- Ties the outer plates of both track frames to the hull of a tracked carrier, and carries them.
- Datum: the vehicle's centre plane and the ground.
- Hull walls: 4 mm plates, inner faces at ±280 mm. They can be cut.
- Outer track plates: inner faces at ±471 mm.
- A cover plate over each track frame has its underside at 227 mm, and is supported here.
- The belly plate's upper face is at 153 mm.
- Nearest road wheel: 150 mm diameter, its axle 70 mm along the vehicle from this part's middle and 105 mm above ground.
- Load: 4.2 kN upward at each outer plate, with shocks on top.
- Mud and water outside the hull.
- 200 a year.

The load sits 187 mm outside the hull wall, so this is a beam with two loaded overhangs. I run one piece straight through both walls, 942 mm long. The two end moments then balance inside it, and the thin walls needn't take them.

The moment at the wall is 4.2 kN x 187 mm = 785 Nm. A 40 x 60 x 3 hollow section, standing upright, has a modulus of about 8.5 cm³, which gives about 93 MPa. In S355 that leaves nearly four times for shocks.

Height is what helps most, but the wheel limits it. With its top at 227 mm, a 60 mm section clears the wheel by 7 mm; a 70 mm one would touch.

It is stock tube, sawn square at both ends, with no holes. The outer plates close the ends when they are welded on, and the part is powder coated with the chassis.

The model, in CadQuery:

```python
"""Crossmember.

z runs along the tube from one outer plate's inner face to the other's, x along the vehicle, and y is upright.
The vehicle's centre plane is at z = 471, and the tube's axis lies 197 mm above the ground.
"""

import cadquery as cq

SIDE_V = 471
CROSS = 40
CROSS_H = 60
CROSS_WALL = 3
w = CROSS
h = CROSS_H
wall = CROSS_WALL
length = 2 * SIDE_V

bore = (
    cq.Workplane("XY")
    .rect(w - 2 * wall, h - 2 * wall)
    .extrude(length)
    .edges("|Z")
    .fillet(wall)
)

result = (
    cq.Workplane("XY")
    .rect(w, h)
    .extrude(length)
    .edges("|Z")
    .fillet(2 * wall)
    .cut(bore)
)
```
